A mower engine turns its cutter directly and a generator by belt. Needed: the pulley on the engine's shaft.

Distances are downward from the engine's mounting face:
- Shaft: 25 mm, with a shoulder at 6 mm. An 8 mm key stands 3 mm proud from 11 to 51 mm, with round ends.
- Belt: cogged XPA, 12.7 × 10 mm, its middle at 15 mm.
- The generator's pulley has an 80 mm pitch diameter and must turn 1.25 times as fast as the engine.
- A cutter hub, 44 mm round, follows on the same shaft. One end bolt clamps hub and pulley against the shoulder.
- Radius available: 60 mm.

It runs at 3000 rpm and passes 6 N m to the belt, in warm, dusty air. 500 a year.

The speed ratio fixes the pitch diameter: 1.25 × 80 = 100 mm. With the belt standing 2.8 mm above its pitch line, the outside is 105.6 mm.

The belt's middle lies 9 mm below the shoulder, so a pulley 18 mm wide puts its groove in line with no spacer, and it is the same from both faces. The groove has 34° flanks and is 13.8 mm deep, which keeps the 10 mm belt off the floor so that it grips by its sides.

6061-T6 is light and turns quickly. The key loads it lightly: 6 N m at 12.5 mm radius is 480 N, on 9 × 3 mm of straight key flank, or 18 MPa. Groove and bore are turned in one chucking so that they run true to each other. The other face is then cut to width and the 8 mm keyway broached.

CAD program (CadQuery, mm):

```python
"""Engine pulley. The origin is its middle, 15 mm below the engine's mounting face; +z points up to the engine."""

import math
import cadquery as cq


def tan(degrees):
    return math.tan(math.radians(degrees))


SHAFT_D = 25
KEY_W = 8
KEY_WAY = 3.3
BELT_W = 12.7
BELT_PITCH_H = 2.8
BELT_ANGLE = 34
ENGINE_PULLEY_D = 100
PULLEY_W = 18
GROOVE_DEPTH = 13.8
GROOVE_FLOOR = BELT_W - 2 * GROOVE_DEPTH * tan(BELT_ANGLE / 2)


def keyway(bore, width, depth):
    return cq.Workplane("XY").rect(bore / 2 + depth, width, centered=(False, True))


def pulley_blank(pitch_d):
    """The half section of a pulley for an SPA or XPA belt."""
    r, w = pitch_d / 2 + BELT_PITCH_H, PULLEY_W / 2
    half = [(r - GROOVE_DEPTH, GROOVE_FLOOR / 2), (r, BELT_W / 2), (r, w - 0.5), (r - 0.5, w), (0, w)]
    return cq.Workplane("XZ").polyline([(x, -z) for x, z in half[::-1]] + half).close()


pulley = (
    pulley_blank(ENGINE_PULLEY_D)
    .revolve(360, (0, 0), (0, 1))
    .faces(">Z")
    .workplane(origin=(0, 0, 0))
    .hole(SHAFT_D)
    .edges("%CIRCLE")
    .edges(cq.selectors.RadiusNthSelector(0))
    .chamfer(0.5)
    .cut(keyway(SHAFT_D, KEY_W, KEY_WAY).extrude(50, both=True))
)

result = pulley
```
